Finger and thumb tighten this small knob to lock the indexing lever of a miter gauge, and slacken it by a quarter turn at each change of angle. Its foot sits on a plastic washer 15 mm across and 6 mm high. An M5 stud, 30 mm long and fixed in the knob, must stick out 19 mm to pass washer, lever and spacer and grip the bar. The lever tries to slip with 50 N at the stud, so about 400 N of clamping force is wanted from 0.5 N·m of torque. Nothing limits the room above. Hands may be dusty, and 1,500 knobs are needed a year.

A pinch grip must give 0.5 N·m: at a 16 mm diameter that is 0.5 / 0.008 = 63 N round the rim, which a knurl makes possible with dusty fingers. The knob is turned from 6061-T6 bar, diamond knurled and anodised.

The foot is 13 mm across, so it stays inside the washer's edge. A 4 mm taper leads up to the full diameter and keeps the knurl off the washer.

The knob is 22 mm high, which leaves 18 mm above the taper for the fingertips and 7 mm of solid metal above the stud's hole. The M5 thread is 12.6 mm deep in a 15 mm hole. The stud seats at 11 mm, where the tap's lead starts, and so sticks out the required 19 mm. The top edge is rounded by 1 mm.

CAD program (CadQuery, mm):

```python
"""Thumb knob."""

import cadquery as cq

PITCH = {3: 0.5, 4: 0.7, 5: 0.8, 6: 1}
KNOB_D, KNOB_H, KNOB_ROUND, KNOB_FOOT, KNOB_TAPER = 16, 22, 1, 13, 4
KNOB_STUD_IN = 11


def stud_hole(thread, stud_in):
    """How deep a stud's hole is tapped, and drilled; the stud seats where the tap's lead of two pitches begins."""
    return stud_in + 2 * PITCH[thread], stud_in + 5 * PITCH[thread]


diameter = KNOB_D
height = KNOB_H
top_round = KNOB_ROUND
foot = KNOB_FOOT
taper = KNOB_TAPER
thread = 5
stud_in = KNOB_STUD_IN

part = (
    cq.Workplane("XZ")
    .polyline([(0, 0), (foot / 2, 0), (diameter / 2, taper), (diameter / 2, height), (0, height)])
    .close()
    .revolve(360, (0, 0, 0), (0, 1, 0))
    .faces(">Z")
    .edges()
    .fillet(top_round)
)
for across, depth in zip((thread, thread - PITCH[thread]), stud_hole(thread, stud_in)):
    part = part.cut(cq.Workplane("XY").circle(across / 2).extrude(depth))

result = part
```
